This plate fastens a drone's camera unit into the belly and carries its vibration mounts. The datum is the camera's vertical turning axis, with y aft.
- Belly recess: 94 × 168 mm, corner radius 13 mm, its centre at y 6. Four M3 screws from below at x ±34, y −68 and 80.
- Four rubber mounts stand on top, M3, on a 64 mm square round the datum.
- A 60 mm motor hangs through the plate from above and must sway by 2 mm without touching.
- On top, a foam ring of 78 mm outside surrounds the motor, and a 30 × 11 mm connector is bonded at y 63.
- The camera weighs 1.2 kg; 3.8 g makes that 45 N.
- Exposed to rain and spray. One per aircraft, 120 a year.

Everything mates on one plane, so a flat blank will do: 2 mm 5052-H32 sheet, laser-cut, deburred and painted against the wet.

The outline is 92 × 166 mm with 12 mm corners, 1 mm inside the recess all round. A 66 mm hole gives the motor 3 mm of air, more than its sway. Eight 3.4 mm holes take the M3 screws of recess and mounts.

The hole leaves 13 mm of metal on each side, and this is the weakest section. The camera's 45 N, carried from the mounts to the end screws, bends it there with about 0.93 N m. On 26 × 2² / 6 = 17 mm³ that is 54 MPa, against a yield of some 190 MPa.

Behind the hole the plate stays whole, as a seat for the connector.

The model, in CadQuery:

```python
"""Payload plate."""

import cadquery as cq

BAY_Y = 646
BAY_SIZE = (92, 166)
BAY_SCREWS = (34, 74)
BALL_AT = (0, 640, 124)
PAN_D = 60
PAN_GAP = 3
DAMPER_PITCH = 64
PLATE = 2

bay_centre = (0, BAY_Y - BALL_AT[1], 0)

plate = (
    cq.Workplane("XY", origin=bay_centre)
    .box(*BAY_SIZE, PLATE, centered=(True, True, False))
    .edges("|Z")
    .fillet(12)
    .faces(">Z")
    .workplane(origin=(0, 0, 0))
    .hole(PAN_D + 2 * PAN_GAP)
    .faces(">Z")
    .workplane(origin=(0, 0, 0))
    .rarray(DAMPER_PITCH, DAMPER_PITCH, 2, 2)
    .hole(3.4)
    .faces(">Z")
    .workplane(origin=bay_centre)
    .rarray(2 * BAY_SCREWS[0], 2 * BAY_SCREWS[1], 2, 2)
    .hole(3.4)
)

result = plate
```
